Inside a robot's wrist this gear drives a hypoid pinion from a 44-tooth, module 1 gear at 55 mm centres, at a ratio of 1.5 to 1. Take the pinion bearing's outer end face as datum: the 10 mm pinion shank rises 4.7 mm above it and ends in an M3 thread, the mating teeth lie from 6.5 to 0.5 mm below it, and a 30 mm bearing cartridge surrounds the shank and rises 1.5 mm above it, where it ends in an inward lip with a 21 mm bore. The cartridge is held by three M3 screws on a 45 mm circle that must be put in and tightened with the gear already fitted; the gear has a pocket of 70 mm round its teeth and 38.5 mm above them, up to 7.5 mm past the datum. The pocket's floor and the tops of the screw heads lie 7 mm below the datum. It carries 0.8 N m at 3,050 rpm in grease, and 1,500 are made a year.

The teeth have to run beside the bearings while the shank ends above them, so the wheel is a bell that hangs over the cartridge.

The ratio gives 66 teeth, 68 mm across. A 6 mm face is ample: 0.8 N m is only 24 N at the teeth. It is turned from 42CrMo4, hobbed and induction hardened, and the bore is ground.

The bell is 31.2 mm wide inside, 0.6 mm clear of the cartridge all round. A groove 2 mm deep in its floor clears the cartridge's lip by 0.5 mm, and the 15 mm island left in the middle presses on the bearing's inner ring.

The 10 mm bore, 5 mm long, is a press fit with about 0.024 mm of interference. That holds about 10 N m by calculation, so no key weakens the thin shank. The bore is 0.3 mm longer than the shank, so an end washer clamps the wheel.

Three 6.6 mm holes in the web let the cartridge screws, with their 5.5 mm heads, and then their key pass through.

CAD program (FreeCAD, mm):

```python
"""Twist wheel. z = 0 is its toothed end, 6.5 mm below the bearing's end face; z points toward the shank's end."""

import FreeCAD as App
import Part
from FreeCAD import Vector
from math import acos, cos, pi, radians, sin, tan


def polar(radius, angle):
    return Vector(radius * cos(radians(angle)), radius * sin(radians(angle)), 0)


def bolt_circle(d, count, start=0):
    return [polar(d / 2, start + 360 * k / count) for k in range(count)]


AXIS = Vector(0, 0, 1)
SNUG = 0.012
LEAD_IN = 0.5
BACKLASH = 0.08
PINION_BEARING = (10, 26, 8)  # bore, outside, width
WHEEL_TEETH = (1, 66, 0, 6)  # module, teeth, start, end
HYPOID_ANGLE = -30
PINION_SHANK = PINION_BEARING[0] + SNUG / 2
CARTRIDGE_D = 30
WHEEL_LENGTH = 11.5
WHEEL_BELL = 6.5
WHEEL_ANGLE, CARTRIDGE_ANGLE = HYPOID_ANGLE + 180 / WHEEL_TEETH[1], -10


def turned():
    """The wheel's blank, with a lead-in on each exposed corner."""
    rim, hub = 68 / 2, 37 / 2
    bell, bore = (CARTRIDGE_D + 1.2) / 2, (PINION_SHANK - 2 * SNUG) / 2
    width = WHEEL_TEETH[3]
    outside = [
        (rim - LEAD_IN, 0),
        (rim, LEAD_IN),
        (rim, width - LEAD_IN),
        (rim - LEAD_IN, width),
        (hub, width),
        (hub, WHEEL_LENGTH - LEAD_IN),
        (hub - LEAD_IN, WHEEL_LENGTH),
    ]
    inside = [
        (bell + LEAD_IN, 0),
        (bell, LEAD_IN),
        (bell, WHEEL_BELL),
        (bore + LEAD_IN, WHEEL_BELL),
        (bore, WHEEL_BELL + LEAD_IN),
        (bore, WHEEL_LENGTH - LEAD_IN),
        (bore + LEAD_IN, WHEEL_LENGTH),
    ]
    points = [Vector(r, 0, z) for r, z in outside + inside[::-1]]
    section = Part.Face(Part.makePolygon(points + points[:1]))
    # the seam lies in a tooth gap, so that each tooth's tip stays whole
    section = section.rotated(Vector(0, 0, 0), AXIS, 180 / WHEEL_TEETH[1])
    return section.revolve(Vector(0, 0, 0), AXIS, 360)


def spline(points):
    curve = Part.BSplineCurve()
    curve.interpolate(points)
    return curve.toShape()


def cut_teeth(blank, gear):
    """Involute teeth of 20 degrees, one of them on +X."""
    module, teeth, start, end = gear
    pitch = module * teeth / 2
    base, root, past = pitch * cos(radians(20)), pitch - 1.25 * module, pitch + 1.1 * module

    def involute(r):
        return tan(acos(base / r)) - acos(base / r)

    def half_gap(r):
        return (pi / 2 / teeth + BACKLASH / 2 / pitch - involute(pitch) + involute(r)) * 180 / pi

    radii = [root + (past - root) * part for part in (0, 0.15, 0.4, 0.7, 1)]
    right = [polar(r, -half_gap(r)) for r in radii]
    left = [polar(r, half_gap(r)) for r in reversed(radii)]
    outline = Part.Wire([
        spline(right),
        Part.LineSegment(right[-1], left[0]).toShape(),
        spline(left),
        Part.LineSegment(left[-1], right[0]).toShape(),
    ])
    gap = Part.Face(outline).extrude(Vector(0, 0, end - start))
    gap.translate(Vector(0, 0, start))
    gaps = [gap.rotated(Vector(0, 0, 0), AXIS, 360 * (k + 0.5) / teeth) for k in range(teeth)]
    return blank.cut(gaps)


piece = cut_teeth(turned(), WHEEL_TEETH)

# lip room, around an island
lip_room = Part.makeCylinder((CARTRIDGE_D + 1) / 2, 2, Vector(0, 0, WHEEL_BELL))
island = Part.makeCylinder(15 / 2, 2, Vector(0, 0, WHEEL_BELL))
piece = piece.cut(lip_room.cut(island))

# key holes
key_spots = bolt_circle(45, 3, WHEEL_ANGLE - CARTRIDGE_ANGLE)
piece = piece.cut([Part.makeCylinder(6.6 / 2, 7, spot) for spot in key_spots])

result = piece
Part.show(result)
```
